Please design the cover that closes a micro servo from below and keeps its motor pressed against a stop above. Take X from the lead end and Z from the servo's base.

The shell above is 23 x 12.2 mm and ends at Z 5.8. Its side walls have rebates 16.1 long and 0.5 deep, out to 5.6 mm from the centreline. A circuit board, 20.6 x 9.8 x 0.8 with corners cut by 2.8, lies centred with its underside at Z 2.1; solder joints hang 0.5 below it. The motor stands on the board at X 17.4, 10 mm round with flats 8 apart. Its rear bush stands in a 3.8 mm hole in the board.

Four 1 mm screws enter from below, 1.45 in from the faces; heads are 1.9 x 0.83 and may not stand proud. Three 1.2 mm cores leave side by side at X 0, just under the seam, and get tugged. The case is see-through. Yearly need: 1,000,000.

The cover is a tray 5.8 mm deep with a 1.2 mm floor, injection moulded in clear ABS with half a degree of draft.

To press the motor up without a spring, two pips rise under the board at X 14.2 and 20.6, either side of the bush. They stand 0.2 mm too high, with their tips at Z 2.3, and crush to take up the tolerances. The board's thickness alone commonly varies by a tenth, 0.08 mm, so with pips only 0.05 mm too high a thin one would leave the motor 0.03 mm loose; 0.2 mm leaves 0.12 mm for the motor and the mouldings. Corner ledges stop 0.2 mm below the board: they catch it in a knock and leave the solder joints free. The two posts beside the motor are hollowed for its round sides.

Screw heads sit in corner recesses 1 mm deep, so 0.83 mm heads don't stand proud. Side lips 16 mm long and 0.4 high enter the rebates and locate the cover.

The lead's notch is 3.7 mm wide for three 1.2 mm cores. A rounded ridge across it leaves 1.0 mm under the upper shell's rim, so each core is squeezed by a sixth and a tug doesn't go straight to the solder.

The part in CadQuery (millimetres):

```python
"""Bottom cover."""

from math import radians, tan
import cadquery as cq

LENGTH, WIDTH, WALL, CORNER_R, EDGE_R = 23, 12.2, 1, 0.6, 0.3
FLOOR_T = 1.2
DECK_T = 1.4
DRAFT = 0.5
SEAM_Z = 5.8
DECK_Z = 16.3
DECK_UNDER_Z = DECK_Z - DECK_T
OUTPUT_X, GEAR_CENTRES, MOTOR_CENTRES = 6, 5.8, 5.6
PIN_X = OUTPUT_X + GEAR_CENTRES
MOTOR_X = PIN_X + MOTOR_CENTRES
SCREW_INSET = 1.45
HEAD_RECESS_R = 1.15
HEAD_RECESS_DEPTH = 1
SCREW_HOLE_D = 1.1
POST_R = 1.4
SCREW_POINTS = [(x, s * (WIDTH / 2 - SCREW_INSET)) for x in (SCREW_INSET, LENGTH - SCREW_INSET) for s in (-1, 1)]
LIP_H = 0.4
SIDE_LIP_L = 16
SIDE_LIP_T = 0.45
LEDGE_R, LEDGE_GAP, MOTOR_PLAY, INSIDE_R = 2.3, 0.2, 0.1, 0.25
PIP_D, PIP_PITCH = (1.2, 0.5), 6.4  # at foot and tip
PIP_CRUSH = 0.2  # the pips stand this much too high; the board's thickness alone varies by 0.08
BOARD_T = 0.8
MOTOR_D = 10
MOTOR_L = 12
BOARD_TOP_Z = DECK_UNDER_Z - MOTOR_L
BOARD_Z = BOARD_TOP_Z - BOARD_T
CORE_D = 1.2
NOTCH_W = 3 * CORE_D + 0.1
GRIP_R, GRIP_H = 0.3, 0.2


def drafted(plan, height, end_r=0):
    """One outline drawn out along Z, up or down, narrowing by the draft as it goes; end_r rounds the far end's edge."""
    prism = plan.extrude(height, taper=DRAFT)
    if end_r:
        prism = prism.faces(">Z" if height > 0 else "<Z").edges().fillet(end_r)
    return prism


def outline(z):
    """The case's outline at height z."""
    sketch = cq.Sketch().push([(LENGTH / 2, 0)]).rect(LENGTH, WIDTH).reset().vertices().fillet(CORNER_R).reset()
    return cq.Workplane("XY", origin=(0, 0, z)).placeSketch(sketch)


def corners(radius):
    """Four blocks that fill the case's corners, each rounded about its screw."""
    size = 6
    out = size / 2 - radius
    return (
        cq.Sketch()
        .push([(x + (out if x > LENGTH / 2 else -out), y + (out if y > 0 else -out)) for x, y in SCREW_POINTS])
        .rect(size, size)
        .reset()
        .vertices()
        .fillet(radius)
        .reset()
    )


def room(z, post_r=POST_R, wall=WALL):
    """The inside of a shell at height z, between its corner posts."""
    sketch = (
        cq.Sketch()
        .push([(LENGTH / 2, 0)])
        .rect(LENGTH - 2 * wall, WIDTH - 2 * wall)
        .reset()
        .face(corners(post_r), mode="s")
    )
    return cq.Workplane("XY", origin=(0, 0, z)).placeSketch(sketch)


def motor_seat(z):
    """What the motor's round sides take off the two posts beside it."""
    sketch = (
        cq.Sketch()
        .push([(MOTOR_X, 0)])
        .circle(MOTOR_D / 2 + MOTOR_PLAY)
        .reset()
        .push([(LENGTH - SCREW_INSET - POST_R, 0)])
        .rect(2 * POST_R, WIDTH, mode="i")
        .reset()
    )
    return cq.Workplane("XY", origin=(0, 0, z)).placeSketch(sketch)


ledge_z = BOARD_Z - LEDGE_GAP
lean = (SEAM_Z - ledge_z) * tan(radians(DRAFT))
cover = drafted(outline(SEAM_Z), -SEAM_Z, EDGE_R)
for plan in (room(SEAM_Z), motor_seat(SEAM_Z)):
    cover = cover.cut(drafted(plan, ledge_z - SEAM_Z))

# Four corner ledges catch the board in a knock, and leave room below for the solder joints
cover = cover.cut(drafted(room(ledge_z, LEDGE_R, WALL + lean), FLOOR_T - ledge_z, INSIDE_R))

# Two pips crush against the board, to clamp the motor against the stop above
for x in (MOTOR_X - PIP_PITCH / 2, MOTOR_X + PIP_PITCH / 2):
    pip = cq.Solid.makeCone(PIP_D[0] / 2, PIP_D[1] / 2, BOARD_Z + PIP_CRUSH - FLOOR_T, cq.Vector(x, 0, FLOOR_T))
    cover = cover.union(cq.Workplane(obj=pip))

cover = cover.cut(drafted(cq.Workplane("XY").placeSketch(corners(HEAD_RECESS_R)), HEAD_RECESS_DEPTH))
cover = cover.cut(cq.Workplane("XY").pushPoints(SCREW_POINTS).circle(SCREW_HOLE_D / 2).extrude(SEAM_Z))

lip_y = (WIDTH - 2 * WALL + SIDE_LIP_T) / 2
cover = cover.union(
    cq.Workplane("XY", origin=(LENGTH / 2, 0, SEAM_Z))
    .pushPoints([(0, -lip_y), (0, lip_y)])
    .rect(SIDE_LIP_L, SIDE_LIP_T)
    .extrude(LIP_H, taper=4)
)

# The lead's notch; a ridge across it squeezes the cores by a sixth against the upper shell's rim
cover = cover.cut(
    cq.Workplane("YZ", origin=(0, 0, SEAM_Z))
    .rect(NOTCH_W, 2 * CORE_D)
    .extrude(2 * WALL)
    .edges("|X")
    .fillet(EDGE_R)
)
cover = cover.union(
    cq.Workplane("XZ", origin=(WALL / 2, (NOTCH_W + WALL) / 2, SEAM_Z - CORE_D + GRIP_H - GRIP_R))
    .circle(GRIP_R)
    .extrude(NOTCH_W + WALL)
)

result = cover
```
